Design the plate that carries four finger drives across the palm of a powered hand. Origin: 1.5 mm above the middle of the lead screws' line, on the plate's wrist-side face.

Screw axes lie at ±9 and ±27 mm. Each has a 12 mm thrust bearing, 4.5 mm wide, entering from the wrist side, and a 5.5 mm guide bush from the finger side. Each motor lies 11 mm above its screw, on the finger side, and screws in by an M6 x 0.5 nose 4.5 mm long. The gears are on the wrist side.

The frame has three M2.5 threads, 5.3 mm above the screw line at -18, 0 and 18 mm. Ribs 4 mm wide stand at the same three places, up to 0.5 mm above the line. A circuit board's underside lies 18.5 mm above the line, with M2 screws at those three places, 3.5 mm from the wrist-side face. A screw can push its bearing toward the fingers with 1250 N at most. 200 a year.

Gear centres and bearing seats decide this part. I mill it from 7075 and cut the bearing seats, bush holes and motor threads in one set-up, so that each pair keeps its 11 mm.

The plate is 6.5 mm thick. The bearing's seat takes 4 mm of that, and the 2.5 mm left behind it carries the thrust: even if only half the seat's edge took it, 1250 / (π x 6 x 2.5) is 27 MPa in shear. The same 2.5 mm holds the guide bush, and the motor's nose gets full thread.

Below the screw line, the plate divides into four round lobes of 6.9 mm radius. At 18 mm pitch they leave 4.2 mm between them, so the plate straddles the 4 mm ribs with 0.1 mm each side.

The top edge is 17.5 mm above the screws. Three seats, 4 mm wide, rise 1 mm more to carry the board, which keeps its underside clear of the metal elsewhere. The finger-side edges have a 1.5 mm chamfer, and bearings and bushes get 0.3 mm lead-ins.

The part in build123d (millimetres):

```python
"""Motor plate. X runs toward the fingers and Z up; the origin lies on the wrist-side face, 1.5 mm above the middle of the lead screws' line."""

import cmath
import math
from collections import namedtuple
from functools import cache
from build123d import *

X = Vector(1, 0, 0)
Z = Vector(0, 0, 1)
Bore = namedtuple("Bore", "at along d depth kind pitch past", defaults=("drill", None, None))  # kind: drill, ream, tap, or flat for a counterbore; past: how far the drill runs on
PITCH = {2: 0.4, 2.5: 0.45, 3: 0.5}
LEAD_IN = 0.3
FINGERS = {"index": (100, -27), "middle": (100, -9), "ring": (99, 9), "little": (96, 27)}
SCREW_Z = -1.5
MODULE = 0.5
TEETH = 22
MOTOR_Z = SCREW_Z + MODULE * TEETH
NOSE_D = 6
NOSE_PITCH = 0.5
PLATE_X = 28.5
PLATE_T = 6.5
PLATE_TOP = 16
LOBE_R = 6.9
PLATE_EDGE = 1.5
THRUST_D = 12
THRUST_SEAT = 4
GUIDE_D = 5.5
WALLS_Y, PLATE_SCREW_Z = (-18, 0, 18), 3.8
BOARD_Z = 17
POSTS_X = (PLATE_X + 3.5, 58)
POST_SEAT = 4


def polygon(*points):
    """A face through corners (u, v), or (u, v, radius) where the corner is rounded."""
    spots, runs = [complex(*p[:2]) for p in points], []
    for before, here, after, p in zip(spots[-1:] + spots, spots, spots[1:] + spots[:1], points):
        a, b, r = (before - here) / abs(before - here), (after - here) / abs(after - here), p[2] if len(p) > 2 else 0
        half = abs(cmath.phase(b / a)) / 2
        runs.append((here + a * r / math.tan(half), here + (a + b) / abs(a + b) * r * (1 / math.sin(half) - 1), here + b * r / math.tan(half)) if r else (here,))
    return joined(runs)


def joined(runs):
    runs = [[Vector(p.real, p.imag) for p in run] for run in runs]
    edges = [Edge.make_three_point_arc(*run) for run in runs if len(run) == 3]
    edges += [Edge.make_line(a[-1], b[0]) for a, b in zip(runs, runs[1:] + runs[:1]) if (a[-1] - b[0]).length > 1e-6]
    return Face(Wire(edges))


def rod(at, along, d, length):
    return Solid.make_cylinder(d / 2, length, Plane(at, z_dir=along))


def cone(at, along, d0, d1, length):
    return Solid.make_cone(d0 / 2, d1 / 2, length, Plane(at, z_dir=along))


def tap_drill(b):
    return round(b.d - (b.pitch or PITCH[b.d]), 2)


def drilled_depth(b):
    """A tapped or reamed hole is drilled on past its working depth."""
    return b.depth + (b.past or {"tap": 3 * (b.pitch or PITCH.get(b.d, 0)), "ream": 0.6}.get(b.kind, 0))


def drill(bores, lead_in=LEAD_IN):
    """Cuts the holes in the part that is being built; reamed and tapped ones get a lead-in."""
    for b in bores:
        cuts = [rod(b.at, b.along, b.d, b.depth)]
        if b.kind in ("tap", "ream"):
            cuts.append(rod(b.at, b.along, tap_drill(b) if b.kind == "tap" else b.d - 0.2, drilled_depth(b)))
            cuts += [cone(b.at, b.along, b.d + 2 * lead_in, b.d - 0.1, lead_in + 0.05)] if lead_in else []
        add(cuts, mode=Mode.SUBTRACT)


MOTOR_PLATE_BORES = [
    *(Bore((0, y, SCREW_Z), X, THRUST_D, THRUST_SEAT, "flat") for _, y in FINGERS.values()),
    *(Bore((0, y, SCREW_Z), X, GUIDE_D, PLATE_T, "ream") for _, y in FINGERS.values()),
    *(Bore((0, y, MOTOR_Z), X, NOSE_D, PLATE_T, "tap", NOSE_PITCH) for _, y in FINGERS.values()),
    *(Bore((0, y, PLATE_SCREW_Z), X, 2.7, PLATE_T) for y in WALLS_Y),
    *(Bore((POSTS_X[0] - PLATE_X, y, BOARD_Z), -Z, 2, 6, "tap") for y in WALLS_Y)]


@cache
def make_motor_plate():
    """Carries the four motors and thrust bearings; its lobes straddle the chassis's ribs, and three seats on its top carry the board."""
    ys, notch, rise = [y for _, y in FINGERS.values()], WALLS_Y[2] - 2 * LOBE_R, BOARD_Z - PLATE_TOP
    seats = [corner for y in WALLS_Y[::-1] for corner in ((y + POST_SEAT / 2 + rise, PLATE_TOP, 1.7), (y + POST_SEAT / 2, BOARD_Z), (y - POST_SEAT / 2, BOARD_Z), (y - POST_SEAT / 2 - rise, PLATE_TOP, 1.7))]
    with BuildPart() as plate:
        with BuildSketch(Plane.YZ):
            add(polygon((ys[0] - LOBE_R, SCREW_Z), (ys[-1] + LOBE_R, SCREW_Z), (ys[-1] + LOBE_R, PLATE_TOP, LOBE_R), *seats, (ys[0] - LOBE_R, PLATE_TOP, LOBE_R)))
            with Locations(*((y, SCREW_Z) for y in ys)):
                Circle(LOBE_R)
            with Locations(*((y, SCREW_Z) for y in WALLS_Y)):
                RectangleRounded(notch, 4, 1.7, mode=Mode.SUBTRACT)
        extrude(amount=PLATE_T)
        chamfer(plate.faces().sort_by(Axis.X)[-1].edges(), PLATE_EDGE)
        drill(MOTOR_PLATE_BORES)
        for x, along, d in ((0, X, THRUST_D), (PLATE_T, -X, GUIDE_D)):  # lead-ins for bearings and bushes
            add([cone((x, y, SCREW_Z), along, d + 2 * LEAD_IN, d - 0.1, LEAD_IN + 0.05) for y in ys], mode=Mode.SUBTRACT)
    return plate.part


result = make_motor_plate()
```
